Between a round tank wall and its conduit flange a short tube is needed, through which nine insulated leads are drawn. The wall has a 156 mm inside radius and a 76.8 mm hole. The flange stands outside, with a socket 76.6 mm wide whose bottom is 185 mm from the tank's vertical axis, and a bore of 70 mm beyond it. The tube's axis is horizontal and meets the tank's. Both ends are joined gas-tight, and nothing inside may cut the leads' insulation. It carries only the conduit's light pull. The yearly need is 60.

Stock pipe of 76.1 × 2.9 mm fits both holes, with 0.35 mm a side in the wall and 0.25 mm in the socket. Its bore of 70.3 mm runs on into the flange's 70 mm with hardly a step. So I only saw it to length and mill one end. It is 304, like what it is welded to, and its wall is thick enough to weld to sheet.

The inner end is a saddle of 156 mm radius, flush with the inside of the tank. A square end would either stand into the tank or leave the leads to rub on the edge of the wall's hole. The saddle makes the tube 29 mm long at top and bottom and nearly 34 mm at the sides.

After milling it is tumbled, so that the leads bend over a rounded end.

CAD program (build123d, mm):

```python
"""Port tube. Set through the wall, flush inside, so that the leads meet its tumbled end and no cut edge.

Drawn standing on its outer end: z = 0 is the bottom of the flange's socket, z points into the tank,
and the tank's vertical axis lies along y at z = 185.
"""

from build123d import *

JACKET_D = 316
WALL = 2
JACKET_R = JACKET_D / 2
PORT_FACE = 193
PORT_D = 95
PORT_T = 12
TUBE_D = 76.1
TUBE_WALL = 2.9
SOCKET_DEPTH = 4
TUBE_END = PORT_FACE - PORT_T + SOCKET_DEPTH


def ring(outer, inner, thickness):
    with BuildPart() as part:
        with BuildSketch():
            Circle(outer / 2)
            if inner:
                Circle(inner / 2, mode=Mode.SUBTRACT)
        extrude(amount=thickness)
    return part.part


with BuildPart() as part:
    add(ring(TUBE_D, TUBE_D - 2 * TUBE_WALL, TUBE_END))
    with Locations((0, 0, TUBE_END)):
        Cylinder(JACKET_R - WALL, PORT_D, rotation=(90, 0, 0), mode=Mode.SUBTRACT)

result = part.part
```
